A 5 kg lathe headstock hangs on this pin, which sticks out of the front of a milling stand's slide and lets the headstock be turned to any angle before it is clamped. Measured from the slide's front face, the slide has a 12.7 mm bore that opens into an 18 mm recess 8.7 mm behind the face, and the bed behind it closes that recess at 11.9 mm; the headstock has a 12.7 mm hole, 34 mm deep, with a pointed 5/16 in clamping screw square to it at 17.5 mm. The headstock's 50 N acts 45 mm out before clamping, drilling then adds about 200 N of pull, a separate key does the aligning, and 1,000 are needed a year.

Since a key aligns the headstock, the pin only has to pull, and a slip fit will do. I turn it from free-cutting steel bar, 12.66 mm across, and leave it oiled. In 8.7 mm of bore it can rock about 0.3° until the headstock is clamped.

It stands out 31 mm, 3 mm short of the bottom of the headstock's hole. A groove takes the clamping screw. Its outer wall slopes at 45° and is centred at 17.5 mm, so the screw's point draws the headstock against the slide, and may be 1.17 mm off either way.

The groove's root is 8 mm, or 50 mm². A pull of 200 N is 4 MPa there, but the clamping screw pulls harder. At 2 N·m it presses with about 1,260 N, and the 45° wall turns up to as much into pull, or 25 MPa. This acts off centre: if the headstock's hole gave the pin no support, an arm of at most 10 mm would bend the root to another 250 MPa, and the bar yields at about 375 MPa. So 2 N·m holds well against drilling, and the screw should not be tightened much beyond it. The unclamped headstock presses about 73 N on the tip, which bends the root to 23 MPa.

The head, 17 mm across and 3 mm thick, drops into the recess and is trapped by the bed with 0.2 mm to spare, so nothing else need fasten it. A 1 mm chamfer leads the headstock on.

The part in FreeCAD (millimetres):

```python
"""Pivot pin."""

import FreeCAD as App
import Part
from FreeCAD import Vector

INCH = 25.4
EDGE = 0.4  # chamfer of turned edges
PIN_BORE = INCH / 2
CONE_Z = 17.5
WEB = 11.5
PIN_D, PIN_OUT, PIN_CHAMFER, GROOVE_ROOT_D = PIN_BORE - 0.04, 31, 1, 8
PIN_HEAD_D = 17
PIN_HEAD_H = 3
PIN_SEAT_DEPTH = 2.8
PIN_SEAT_Z = PIN_SEAT_DEPTH - WEB
RAMP_L = (PIN_D - GROOVE_ROOT_D) / 2
RAMP_Z = CONE_Z - RAMP_L / 2  # foot of the 45 degree wall, on whose middle a cone screw pulls
GROOVE = [(PIN_D, RAMP_Z + RAMP_L), (GROOVE_ROOT_D, RAMP_Z), (GROOVE_ROOT_D, 15), (PIN_D, 11.5)]


def turned(*profile):
    """A solid of revolution from (diameter, z) corners."""
    points = [Vector(d / 2, 0, z) for d, z in profile]
    face = Part.Face(Part.makePolygon(points + points[:1]))
    return face.revolve(Vector(0, 0, 0), Vector(0, 0, 1), 360)


pin = [
    (0, PIN_OUT),
    (PIN_D - 2 * PIN_CHAMFER, PIN_OUT),
    (PIN_D, PIN_OUT - PIN_CHAMFER),
    *GROOVE,
    (PIN_D, PIN_SEAT_Z),
]
head = [
    (PIN_HEAD_D, PIN_SEAT_Z),
    (PIN_HEAD_D, PIN_SEAT_Z - PIN_HEAD_H + EDGE),
    (PIN_HEAD_D - 2 * EDGE, PIN_SEAT_Z - PIN_HEAD_H),
    (0, PIN_SEAT_Z - PIN_HEAD_H),
]

result = turned(*pin, *head)
Part.show(result)
```
